- Takes back dirty water in a scrubbing robot: at least 50 litres below a float switch at z = 860.
- x aft from the drive axle, y right, z from the floor.
- Stands on a steel floor at z = 604; M8 at x −630 and −345, y ±185.
- Rear wall no further aft than x = −285. Through it: suction pipe 38 mm at (0, 897), falling 3 degrees aft; drain 32 mm at (−173, 629); float socket 28 mm at (−90, 860), as (y, z).
- Top: fan's float cage, 64 mm hole at (−355, 150), z = 945.
- Hand opening: 200 mm at (−520, 0), z = 975, with a flat seat 240 × 296, M8 at y ±128 and a 12 mm key notch at its front edge.
- Looms need |y| > 255 and x < −700 up to z = 645. Above that, |y| < 305 and x > −780 are free up to z = 900; a hose runs down ahead at y −60, from a gutter that is welded round the tank's walls at z = 922. Left of the hose, a plug (x −767 to −723, y −253 to −177, up to z = 664) and its leads take the room ahead. Left of the tank, leads rise from the battery at x > −330.
- 0.13 bar vacuum; 540 N of water. 200 a year.

A hollow body of this size at 200 a year suits rotational moulding in HDPE: one cheap mould, no seams, and dirty water doesn't harm it. The ports are cut afterwards, and fittings are welded in.

Vacuum sets the wall. On the flat back, 0.43 × 0.013 × 341² / 8² = 10 MPa. A 5 mm wall would see 26, about where HDPE yields. So it is 8 mm; how far it flexes is to be tested.

A box between the looms, 405 × 490 mm, holds only 389 × 474 × 248 mm = 46 litres below the float. Above the looms there is room, so it bulges 55 mm at each side and 75 at the front, which brings it to about 55 litres. The front bulge sits right of centre and leaves the hose its way. A 5 degree draft lets the bulges drain and leave the mould.

A neck, 30 mm high, keeps the lid's seat flat and clear of the flexing top.

The part in build123d (millimetres):

```python
"""Recovery tank."""

import math
from build123d import *

SIDES = (-1, 1)  # left, right; the right flank mirrors the left
SEAM = 600
PLATE = 4
FLOOR_Z = SEAM + PLATE  # top of the mid floor
HOSE_D = 38
SUMP_WALL = 8
TANK_EDGE = 10
BOSS_D = 22
PORT_D = 28
SUMP_X, SUMP_HALF, SUMP_TOP, SUMP_R = (-690, -285), 245, 945, 40
BULGE_Z, BULGE_R, BULGE_EDGE, BULGE_ROOT, BULGE_DRAFT = (650, 895), 40, 20, 8, 5  # the recovery tank's three bulges
SIDE_BULGE, FRONT_BULGE = (-500, 330, 55), (90, 220, 75)  # middle along the wall, width and depth; the front one leaves the gutter's hose its way
MOUTH_X = -520
MOUTH_D = 200
MOUTH_Z = SUMP_TOP + 30
LID_KNOB_Y = 128
COVER = (MOUTH_D + 40, 2 * LID_KNOB_Y + 40, 100)
BASKET_KEY = 12
SUMP_BOLTS = [(x, s * 185) for x in (-630, -345) for s in SIDES]
PIPE_Z = 897
PIPE_FALL = 3
DRAIN_AT, FLOAT_AT, CAGE_AT = (-173, 629), (-90, 860), (-355, 150)
DRAIN_D = 32


def facing(point, way, across=None):
    """A plane at point whose z looks along way."""
    way = Vector(way).normalized()
    across = Vector(across or ((1, 0, 0) if abs(way.X) < 0.9 else (0, 1, 0)))
    return Plane(point, (across - way * across.dot(way)).normalized(), way)


UP, DOWN, AFT, FORE = (0, 0, 1), (0, 0, -1), (1, 0, 0), (-1, 0, 0)
CUT = Mode.SUBTRACT


def outline(points, plane=Plane.XY):
    """A polygon; a third number rounds that corner."""
    with BuildSketch(plane) as sketch:
        Polygon(*[p[:2] for p in points], align=None)
        for x, y, r in (p for p in points if len(p) > 2):
            fillet(sketch.vertices().sort_by_distance((x, y, 0))[0], r)
    return sketch.sketch


def oblong(w, h, r, plane=Plane.XY, centre=(0, 0)):
    with BuildSketch(plane) as sketch:
        with Locations(centre):
            RectangleRounded(w, h, r) if r else Rectangle(w, h)
    return sketch.sketch


def rod(d, z0, z1, spots=((0, 0),), plane=Plane.XY, mode=Mode.ADD):
    with Locations(plane.offset((z0 + z1) / 2)):
        with Locations(*spots):
            Cylinder(d / 2, abs(z1 - z0), mode=mode)


def holes(d, z0, z1, spots=((0, 0),), plane=Plane.XY):
    rod(d, z0, z1, spots, plane, CUT)


def slab(w, h, z0, z1, r=0, centre=(0, 0), plane=Plane.XY, mode=Mode.ADD):
    extrude(oblong(w, h, r, plane.offset(z0), centre), z1 - z0, dir=plane.z_dir, mode=mode)


PIPE = facing((SUMP_X[1], 0, PIPE_Z), (1, 0, -math.tan(math.radians(PIPE_FALL))))  # the suction pipe where it leaves the tank: x across, y up


def sump_plan(inset, z):
    """The recovery tank from above. Each side has two beads, which remain only below and above its bulge."""
    (x0, x1), y, r = SUMP_X, SUMP_HALF - inset, SUMP_R - inset
    side = [p for x in (x0 + 130, x1 - 130) for p in ((x - 34 - inset * 0.3, y, 34 - inset), (x - 14 - inset * 0.3, y - 12, 24 + inset), (x + 14 + inset * 0.3, y - 12, 24 + inset), (x + 34 + inset * 0.3, y, 34 - inset))]
    return outline([(x0 + inset, y, r), *side, (x1 - inset, y, r), (x1 - inset, -y, r), *((a, -b, c) for a, b, c in side[::-1]), (x0 + inset, -y, r)], Plane.XY.offset(z))


def sump_bulge(wall, width, out, inset):
    """Stands out of a wall of the recovery tank, above the looms; its draft lets it drain."""
    sunk = BULGE_EDGE + SUMP_WALL
    more = sunk * math.tan(math.radians(BULGE_DRAFT)) - inset
    root = oblong(width + 2 * more, BULGE_Z[1] - BULGE_Z[0] + 2 * more, BULGE_R + more, wall.offset(-sunk))
    with BuildPart() as bulge:
        extrude(root, sunk + out - inset, taper=BULGE_DRAFT)
        fillet(bulge.faces().sort_by(Axis(wall.origin, wall.z_dir))[-1].edges(), BULGE_EDGE - inset)
    return bulge.part


def recovery_tank_body(inset):
    """With its bulges it holds 55 litres up to the float switch. Its wall bears the fan's full vacuum, and a neck keeps the lid's seat flat."""
    (x, *side), (y, *front), z = SIDE_BULGE, FRONT_BULGE, sum(BULGE_Z) / 2
    bulges = [*(sump_bulge(facing((x, s * SUMP_HALF, z), (0, s, 0)), *side, inset) for s in SIDES), sump_bulge(facing((SUMP_X[0], y, z), FORE), *front, inset)]
    with BuildPart() as body:
        extrude(sump_plan(inset, FLOOR_Z + inset), SUMP_TOP - FLOOR_Z - 2 * inset, dir=UP)
        fillet(body.faces().sort_by(Axis.Z)[0].edges(), TANK_EDGE - inset)
        fillet(body.faces().sort_by(Axis.Z)[-1].edges(), 20 - inset)
        rim = 12 - inset
        slab(COVER[0] + 2 * rim, COVER[1] + 2 * rim, SUMP_TOP - inset, MOUTH_Z - inset, COVER[2] + rim, (MOUTH_X, 0))
        shoulder = body.faces().filter_by(Axis.Z).sort_by(Axis.Z)[-2]
        fillet(shoulder.inner_wires()[0].edges(), 8 + inset)
        fillet(body.faces().sort_by(Axis.Z)[-1].edges(), rim)
        for bulge in bulges:
            add(bulge)
            fillet(body.edges(Select.NEW), BULGE_ROOT + inset)
    return body.part


def recovery_tank_ports():
    back = lambda y, z: facing((SUMP_X[1], y, z), AFT)
    return [*((facing((*p, FLOOR_Z), DOWN), BOSS_D) for p in SUMP_BOLTS), *((facing((MOUTH_X, s * LID_KNOB_Y, MOUTH_Z), UP), BOSS_D) for s in SIDES),
            (facing((MOUTH_X, 0, MOUTH_Z), UP), MOUTH_D), (facing((MOUTH_X + 1 - MOUTH_D / 2, 0, MOUTH_Z), UP), BASKET_KEY),
            (facing((*CAGE_AT, SUMP_TOP), UP), 64), (PIPE.offset(1), HOSE_D), (back(*DRAIN_AT), DRAIN_D), (back(*FLOAT_AT), PORT_D)]


with BuildPart() as tank:
    add(recovery_tank_body(0))
    add(recovery_tank_body(SUMP_WALL), mode=CUT)
    for plane, d in recovery_tank_ports():
        holes(d, -SUMP_WALL - 2.5, 1, plane=plane)

result = tank.part
```
